The net lift of a small research catamaran turns on three identical pivots, so 75 pins are needed a year. At each, a middle member 20 mm wide sits between two plastic side plates with 6.2 mm holes, whose outer faces are 32 mm apart and which stand 0.4 mm off the member. Two pivots pass through actuator eyes bored 6.4 mm and carry 750 N. The third runs in two 6 mm plain bushes, each reaching from 2 to 10 mm off centre, and carries about 1,000 N if the lift jams. The pin must stay put without squeezing the plates, come out with hand tools, and live in sea water.

Sea water and plain bushes call for 316 stainless, turned from bar. The diameter is 5.95 mm, which runs freely in the 6 mm bushes.

The length is 32.4 mm against 32 mm over the plates. Screws and large washers therefore tighten on the pin's ends, and the plates stay free by 0.4 mm. Each end is tapped M4, 9 mm deep in an 11 mm hole, which leaves 10.4 mm solid in the middle.

In the jammed hinge each plate pushes with 500 N, about 7.2 mm from the middle of its bush. Bending is greatest between the middles of the two bushes, 6 mm off centre, and the 3.3 mm drilled holes reach in to 5.2 mm, so the bored section counts: 500 x 7.2 / 18.7 mm³ = 192 MPa. That is below the yield of annealed 316, about 205 MPa, though with only about 6% to spare. Both ends have 0.3 mm chamfers to enter the bushes.

The part in FreeCAD (millimetres):

```python
"""Pivot pin."""

import FreeCAD as App
import Part
from FreeCAD import Vector

EDGE = 0.3
PROFILE = 20
PLATE_T = 6
PIN_D = 6
PIN_PLAY = 0.05
PIN_THREAD, PIN_THREAD_DEPTH, PIN_CORE, PIN_CORE_DEPTH = 4, 9, 3.3, 11
PIN_LEN = PROFILE + 2 * PLATE_T + 0.4  # its screws tighten on the pin, and don't squeeze the plates
Z = Vector(0, 0, 1)


def turned(*outline):
    """A solid of revolution about z through (radius, z) points."""
    points = [Vector(x, 0, z) for x, z in outline]
    face = Part.Face(Part.makePolygon(points + points[:1]))
    return face.revolve(Vector(0, 0, 0), Z, 360)


r = (PIN_D - PIN_PLAY) / 2
blank = turned((0, 0), (r - EDGE, 0), (r, EDGE), (r, PIN_LEN - EDGE), (r - EDGE, PIN_LEN), (0, PIN_LEN))
holes = []
for origin, direction in ((Vector(0, 0, 0), Z), (Vector(0, 0, PIN_LEN), Vector(0, 0, -1))):
    holes.append(Part.makeCylinder(PIN_THREAD / 2, PIN_THREAD_DEPTH, origin, direction))
    holes.append(Part.makeCylinder(PIN_CORE / 2, PIN_CORE_DEPTH, origin, direction))
pin = blank.cut(holes)

result = pin
Part.show(result)
```
